The mast of a pile driver ends in a forked foot plate that is pressed on the ground. One rib on each side must join foot and mast and carry the bending. The foot goes on after the mast is in place, so the joint to the mast must be a bolted one.

Datum: the mast's axis and the lower end of its rails. Forward is towards the post.

- The rail's outer face is flat, 127 mm deep, centred on the axis. It has six tapped M12 holes, 30 mm before and behind the axis, at heights 35, 75 and 115 mm. They go through the rail's 12.7 mm wall; a carriage slides close behind it, so nothing may stand out inside.
- The foot plate lies directly under the rail, 19 mm thick. Its side edge, which the rib is welded to, runs forward to 525 mm.
- Load: 12.4 kN upward per rib, 560 mm forward.
- A frame comes down to 160 mm above the rail's end.
- Nothing may hang below the foot.

120 a year.

The load bends the joint upward in one plane, so a flat plate standing on edge is the right shape. I cut it by laser from S355, 12.7 thick.

It covers the rail's full depth at the back and runs forward to 525, the end of the foot's straight edge. Its lower edge is flush with the underside of the foot, so the whole depth works and nothing drags. At the mast it rises 140 above the rail's end, which leaves 20 under the frame.

From there the top edge slopes to 25 at the tip, following the falling moment. The weakest section is therefore not at the mast but about 430 forward. There the rib is 69 deep, 12.4 kN acts 130 further out, and the stress is 160 MPa against a yield of 355. The foot plate's own stiffness comes on top.

The six holes are 13.5, so the rib can be lined up on its own mast before it is tacked to the foot.

The bolts alone do not hold the load safely. It turns the joint with 12.4 x 560 = 6.9 kN m, which puts 31 kN on the worst bolt, and 17 even if the foot bears fully on the rail's end. An M12 of class 8.8 grips with only about 8 kN by friction, so the rib slips in its holes and 31 kN brings the threads to about their yield in shear. So each rib has four hardened dowels 12 x 24, 44 before and behind the axis at heights 55 and 95. They carry the whole load at 39 kN each at most, which presses on the plates with 290 MPa, under their yield of 355.

The laser cuts the dowels' holes at 11. Once the welded foot is bolted on, and before it is first pressed on the ground, they are drilled and reamed to 12 through rib and rail together, and cleared of burrs inside. I ask the mast's designer for these four holes in each rail. The dowels are set in retaining compound, flush with the rib's outside, and so end 1.4 short of the rail's inner face.

The model, in build123d:

```python
"""Foot rib, drawn lying flat: X is forward from the mast's axis, Y up from its lower end, and Z = 0 the middle of the thickness.
It is tacked to the foot's edge while bolted to the rail, so that the pair fits its own mast;
the foot goes on for good once the mast stands in its frame."""

from build123d import *

T13 = 12.7
T19 = 19.05
CLEAR = {3: 3.4, 5: 5.5, 6: 6.6, 8: 9, 10: 11, 12: 13.5, 16: 17.5, 20: 22, 24: 25}  # clearance holes; tapped holes are drawn at the thread's size
MAST_Y = 1285
MAST_D = 127
RIB_H = 140
RIB_TIP = 25
RIB_END = 45
FOOT_BOLTS = [(y, z) for z in (35, 75, 115) for y in (-30, 30)]  # from the mast's axis and its lower end
FOOT_DOWEL_D = 12
FOOT_DOWELS = [(y, z) for z in (55, 95) for y in (-44, 44)]  # they carry the load; cut at 11, and drawn as reamed together with the rail
POST_Y = 1765


def outline(*corners, mode=Mode.ADD):
    """A polygon in the open sketch; a third number rounds that corner."""
    area = sum(a[0] * b[1] - b[0] * a[1] for a, b in zip(corners, corners[1:] + corners[:1]))
    face = Face(Wire.make_polygon([c[:2] for c in (corners if area > 0 else corners[::-1])]))
    for x, y, radius in (c for c in corners if len(c) > 2):
        face = face.fillet_2d(radius, [face.vertices().sort_by_distance((x, y, 0))[0]])
    add(face, mode=mode)


def holes(d, *centres):
    with Locations(*centres):
        Circle(d / 2, mode=Mode.SUBTRACT)


def thick(t):
    extrude(amount=t / 2, both=True)


back, tip = -MAST_D / 2, POST_Y + RIB_END - MAST_Y
with BuildPart() as plate:
    with BuildSketch():
        outline((back, -T19), (tip, -T19), (tip, RIB_TIP, 10), (MAST_D / 2 + 25, RIB_H, 30), (back, RIB_H, 15))
        holes(CLEAR[12], *FOOT_BOLTS)
        holes(FOOT_DOWEL_D, *FOOT_DOWELS)
    thick(T13)

result = plate.part
```
